Six hundred of these are needed a year to hold the braked castors under an indoor motion simulator, one in each pocket at the ends of its base arms. Taking the castor's axis as datum, the pocket's walls stand 65 mm inward, 58.2 mm outward, 58.2 mm to the arm's outer side and 95.2 mm to its inner side, and a slanted wall 58.8 mm away cuts the outer corner, its normal 30 degrees from sideways; the folded corners have a 6 mm inside radius, left- and right-hand pockets are mirror images, and 23 mm of height above the underside is free, since the stem of a leg's joint hangs into the pocket almost over the castor. The castor has an M16 stem 18 mm long and bears on the underside with its rated 1.5 kN, its wheel trailing by 38 mm, while braking adds about 170 N at floor level, 137.5 mm below.

The stem must resist being rocked: 1.5 kN x 38 mm plus 170 N x 137.5 mm is about 80 N m. The thread decides the thickness. A plate of 15.88 mm gives M16 almost one diameter of engagement without a separate nut, which nobody could reach inside the closed arm.

I cut it by laser from S235 plate and tap it. The outline follows the pocket, so the pad locates itself for welding and passes its load into the walls round its edge. It has 1 mm of play at each wall, since the folded walls and the laser's cut through so thick a plate can each be out by 0.3 mm or more. Together that is 0.6 mm or more at a wall, so with a close fit of 0.1 mm many pads wouldn't go in. A pad pushed against one wall leaves about 2 mm at the opposite one, which the weld still bridges. Its corners have an 8 mm radius, to clear the 6 mm bends.

Both faces are plain and the thread runs right through, so the same pad turned over fits the mirrored pocket. One cutting file serves all six places.

The model, in CadQuery:

```python
"""Castor pad. Closes a pocket from below, flush with the lower edges of its walls. Its origin is on the castor's axis at half the pad's thickness; x points outward along the arm, y to the arm's outer side"""

import math
import cadquery as cq

PLATE = 4.76
CASTOR_PAD_T = 15.88
SIN60, TAN30 = math.sin(math.radians(60)), math.tan(math.radians(30))
CASTOR_AT = (855, 185)
CASTOR_STEM = (16, 18)
BASE_SIDE, ARM_HALF, ARM_END = 522, 248, 918
ARM_ROOT = 2 * (BASE_SIDE - ARM_HALF * SIN60)
TIP_CUT, NOTCH_R, NOTCH_HALF = 45, 790, 85
PRONG = [(ARM_ROOT, ARM_HALF), (ARM_END - TIP_CUT, ARM_HALF), (ARM_END, ARM_HALF - TIP_CUT * TAN30), (ARM_END, NOTCH_HALF), (NOTCH_R, NOTCH_HALF)]

inset = PLATE + 1  # the wall, and the play that lets the pad into a folded pocket
outline = [(NOTCH_R - PLATE, ARM_HALF), *PRONG[1:4], (NOTCH_R - PLATE, NOTCH_HALF)]
pad = (
    cq.Workplane("XY")
    .polyline([(r - CASTOR_AT[0], w - CASTOR_AT[1]) for r, w in outline[::-1]])
    .close()
    .offset2D(-inset)
    .extrude(CASTOR_PAD_T / 2, both=True)
    .edges("|Z")
    .fillet(8)
    .faces(">Z")
    .workplane(origin=(0, 0, 0))
    .hole(CASTOR_STEM[0])  # tapped M16
)

result = pad
```
